We need the piece that keeps two ball bearings apart on the shaft of a drone's propeller motor. Both are 6801: 12 mm bore, 21 mm outside, 5 mm wide. Measured from the lower bearing's bottom face, the lower one fills 0 to 5 mm and the upper one 13 to 18 mm. Their inner rings are 14.9 mm across at the face; the outer rings begin at 15.3 mm and stand still. The shaft is 12 mm. An M5 screw clamps both inner rings and your part against a shaft shoulder with about 3 kN, and all of it turns at up to 3,600 rpm. Outdoor air, often damp, is drawn through the motor. We build 360 motors a year.

The part carries the clamp force from one inner ring to the other and must touch nothing that stands still. That makes it a plain ring, 8 mm long, the distance from 5 to 13 mm.

The outside is 14.6 mm. Centred, this stays inside the 14.9 mm inner ring, and 0.35 mm clear of the outer ring all round. The bore is 12.2 mm, so the ring slides over the 12 mm shaft and the bearings alone locate the shaft. This play lets the ring sit up to 0.1 mm off centre, which still keeps it inside the inner ring and leaves 0.25 mm to the outer one.

That leaves a wall of 1.2 mm and an area of 50 mm². At 3 kN the stress is 60 MPa, which is low for stainless steel 303. This steel also suits damp air without plating that could flake into the bearings.

It is turned from bar. Bore and both faces should be cut in one setting as far as possible, because faces out of parallel would tilt the inner rings. Tumbling takes off the burrs, and passivating cleans the surface.

The model, in build123d:

```python
"""Bearing spacer. z = 0 is its lower face, 5 mm above the lower bearing's bottom face."""

from build123d import *

UP = (Align.CENTER, Align.CENTER, Align.MIN)
BASE_H = 18
BEARING_BORE = 12
BEARING_W = 5
BEARING_ZS = (0, BASE_H - BEARING_W)
RING_SEAT_D = 14.6


def make_ring(bore, outside, height):
    with BuildPart() as ring:
        Cylinder(outside / 2, height, align=UP)
        Hole(bore / 2)
    return ring.part


RING_SPACER = (BEARING_BORE + 0.2, RING_SEAT_D, BEARING_ZS[1] - BEARING_W)

result = make_ring(*RING_SPACER)
```
